When no car is plugged in, the charger's socket must be closed against rain. The driver opens the closure with one hand, and it must stay on the charger, folded at least 120° out of the plug's way.

Datum: the centre of the socket's opening, which faces forward and down at 45°. The opening is 52 mm across with a flat 19 mm above centre. Its rim is about 2.1 mm wide, then comes a gap of about 0.4 mm to the cover, flush with it.

The cover's sloping face ends about 36 mm below centre. Behind lies its underside, a V rising 33° to each side, rounded to 46 mm and falling about 4° toward the wall. It is 2.5 mm thick, with two 4 mm holes at x ±9, 42.5 mm back. A screw with a 5.5 mm head, 36.5 mm back, must stay reachable. From 56.5 mm back to the wall runs a 32 mm wide cable notch, to be mostly covered; installers may cut the cover piece.

Sun, −30 to +50 °C. 100,000 a year.

Lid, hinge and anchor are one piece of EPDM, which bends at −30 °C and stands sun and ozone. There is no pin to rust and no lid to lose.

The lid is 3 mm thick and reaches 3.5 mm beyond the opening. That covers the rim and the gap, with about 1 mm to spare on the cover. A lip goes 6 mm into the socket. For its first 3 mm it is 0.25 mm larger than the opening on each side, which seals and holds the lid shut; then it tapers to lead in. It is hollow, with a wall of 2.25 mm at its root, so it can give. A ledge at the upper edge stands 2 mm proud for a finger.

The strap is 20 mm wide and 1.5 mm thick, with 7 mm free. The edge it folds over follows the V: from the middle to the strap's sides it rises under 2 mm. With a 46 mm strap it would rise 9 mm, too much to fold in one line. Two windows of 7 × 4 mm beside the strap help it fold.

The cap is moulded with the lid folded 160° open, so that it stays open. Moulded shut, the strap would pull back at 120° with about 6.5 N mm; the lid's 11 g give at most 3 N mm against that. As moulded, the weight only draws the lid to about 148°, and the strap can lose a third of its fold to set before the lid rests below 120°. Shut, strap and weight push the lid open with about 11 N mm, or 0.2 N at the upper edge. The strap also pushes the lower edge out: left to itself, it would hold the shut lid 2.3 mm off the cover there, and pressing it home takes up to 1.8 N. The lip holds against both. It is squeezed about 2 mm from the lid that backs it, where 0.25 mm takes about 0.16 N per mm, or 25 N round its 155 mm; even wet, at a friction of 0.3, that holds 7 N.

A 2 mm pad wraps the V-shaped underside and covers most of the cable notch; rubber is easily cut back for a cable. Two studs with 5.4 mm heads snap through the 4 mm holes. A 6 mm hole leaves the screw free; the lid is shut to reach it.

The part in CadQuery (millimetres):

```python
"""Socket cap.

The finished cap has its origin at the centre of the socket's opening, Z into the socket and Y up the sloping face, toward the flat.
It is drawn as moulded, with the lid folded open.
The keel (the cover's V-shaped underside), pad, studs, strap and screw are first drawn from the wall: Y up, Z out of the wall, with the opening's centre at (0, 31, 86.5).
"""

from math import asin, cos, radians, sin, tan
import cadquery as cq

WALL = 2.5
BOSS = 7
KEEL_Y, KEEL_ANGLE, KEEL_DRAFT, KEEL_R = -7.5, 33, 3.5, 46
STUD_X, STUD_Y, STUD_Z, STUD_D = 9, 8.4, 44, 4
COVER_SCREW = (0, 5.5, 50)  # its seat in the keel
TILT = 45
WELL = cq.Plane((0, 31, 86.5), (-1, 0, 0), (0, sin(radians(TILT)), -cos(radians(TILT))))
WELL_R = 26
WELL_FLAT = 19
CAP_RIM, CAP_T = 3.5, 3
STRAP_W, STRAP_T, STRAP_L, OPEN = 20, 1.5, 7, 160  # moulded folded open by this angle, so that the lid stays there
STRAP_Y, STRAP_Z = 4.75, 62  # the strap's middle, where it starts to turn down
LIP_L, LIP_GRIP, LIP_LEAD = 6, 0.25, 1.2
PAD_W, PAD_T, PAD_FROM = 49, 2, 9


def pairs(x, ys):
    return [(s * x, y) for s in (-1, 1) for y in ys]


def keel(inset, reach=600):
    """All that lies inset behind the keel's two undersides, which meet in a blend."""
    angle, draft = radians(KEEL_ANGLE), radians(KEEL_DRAFT)
    half = asin(sin(angle) * cos(draft))
    radius = KEEL_R - inset
    blend = radius * tan(half)  # from the sharp edge to where the blend ends
    section = cq.Plane(
        (0, KEEL_Y + inset / (cos(angle) * cos(draft)), 0),
        (0, -cos(angle), tan(draft)),
        (0, tan(draft), cos(angle)),
    )
    return (
        cq.Workplane(section)
        .moveTo(-blend * sin(half), -blend * cos(half))
        .threePointArc((radius - radius / cos(half), 0), (-blend * sin(half), blend * cos(half)))
        .lineTo(-reach * sin(half), reach * cos(half))
        .lineTo(-reach, 0)
        .lineTo(-reach * sin(half), -reach * cos(half))
        .close()
        .extrude(120, both=True)
    )


def dee(grow, z=0, offset=0):
    """The well's outline at height z, grown all round, then offset with its corners."""
    corner = max(2 + 2 * grow, 1) + offset
    radius = WELL_R + grow + offset
    flat = WELL_FLAT + grow + offset
    cy = flat - corner
    cx = ((radius - corner) ** 2 - cy**2) ** 0.5
    x, y = (c * radius / (radius - corner) for c in (cx, cy))
    return (
        cq.Workplane("XY", origin=(0, 0, z))
        .moveTo(-cx, flat)
        .lineTo(cx, flat)
        .tangentArcPoint((x, y), relative=False)
        .threePointArc((0, -radius), (-x, y))
        .tangentArcPoint((-cx, flat), relative=False)
        .close()
        .val()
    )


def strap_at(rise, turn, past=0):
    """Y and Z of a point on the strap's bend, rise outside its middle, or straight on past it."""
    angle, radius = radians(turn), STRAP_L / radians(OPEN - TILT)
    return (
        STRAP_Y - radius + (radius + rise) * cos(angle) - past * sin(angle),
        STRAP_Z + (radius + rise) * sin(angle) + past * cos(angle),
    )


def loft(wires):
    return cq.Workplane(obj=cq.Solid.makeLoft(wires, True))


to_well = cq.Location(WELL).inverse

# the pad lies round the cover's keel, over most of the cable notch; it is cut back for a cable from below
anchor = (
    cq.Workplane("XZ", origin=(0, 20, 0))
    .moveTo(0, PAD_FROM + 30)
    .rect(PAD_W, 60)
    .extrude(25)
    .edges("|Y and <Z")
    .fillet(18)
)
plan = cq.Workplane("XZ", origin=(0, 30, 0))
windows = plan.pushPoints(pairs(16, [60])).slot2D(7, 4).extrude(45)  # windows that let the strap fold
boss_hole = plan.moveTo(0, COVER_SCREW[2]).circle(BOSS / 2 - 0.5).extrude(45)
anchor = anchor.cut(windows).cut(boss_hole).intersect(keel(-PAD_T)).cut(keel(0))

stud = (
    cq.Workplane("XY", origin=(STUD_X, STUD_Y, STUD_Z))
    .polyline([
        (0, -WALL - 1.5),
        (STUD_D / 2, -WALL - 1.5),
        (STUD_D / 2, 0),
        (STUD_D / 2 + 0.7, 0),
        (1.5, 2),
        (0, 2),
    ])
    .close()
    .revolve(360, (0, 0), (0, 1))
)
anchor = anchor.union(stud).union(stud.mirror("YZ"))

# strap: it leaves the pad forward, turns down and ends inside the lid
turn, side = OPEN - TILT, STRAP_T / 2
strap = (
    cq.Workplane("YZ", origin=(-STRAP_W / 2, 0, 0))
    .moveTo(*strap_at(side, 0, -4))
    .lineTo(*strap_at(side, 0))
    .threePointArc(strap_at(side, turn / 2), strap_at(side, turn))
    .lineTo(*strap_at(side, turn, 5))
    .lineTo(*strap_at(-side, turn, 5))
    .lineTo(*strap_at(-side, turn))
    .threePointArc(strap_at(-side, turn / 2), strap_at(-side, 0))
    .lineTo(*strap_at(-side, 0, -4))
    .close()
    .extrude(STRAP_W)
)
cap = (
    cq.Workplane(obj=anchor.val().moved(to_well))
    .intersect(cq.Workplane("XY", origin=(0, 0, -STRAP_T)).rect(200, 200).extrude(100))
    .union(cq.Workplane(obj=strap.val().moved(to_well)))
)

# lid, finger ledge, and sealing lip with its lead-in
lid = loft([dee(CAP_RIM), dee(CAP_RIM, -CAP_T, -CAP_T * tan(radians(15)))])
ledge = loft([
    cq.Workplane("XY", origin=(0, WELL_FLAT + top - height / 2, z)).rect(width, height).val()
    for z, width, height, top in ((-CAP_T, 30, 3.5, 2.6), (-CAP_T - 2, 20, 1.5, 2.5))
])
lip = loft([
    dee(0, z, grow)
    for z, grow in ((0, LIP_GRIP), (LIP_L / 2, LIP_GRIP), (LIP_L, LIP_GRIP - LIP_LEAD))
])
bore = loft([dee(-2), dee(-2, LIP_L, LIP_L * tan(radians(1)))])
lid = lid.union(ledge).union(lip).cut(bore)

# the lid is drawn shut, then set on the strap's end, folded open
open_lid = cq.Plane(
    (0, *strap_at(CAP_T / 2, turn, WELL_R + CAP_RIM)),
    (-1, 0, 0),
    (0, cos(radians(turn)), sin(radians(turn))),
)
cap = cap.union(cq.Workplane(obj=lid.val().moved(to_well * cq.Location(open_lid))))

result = cap
```
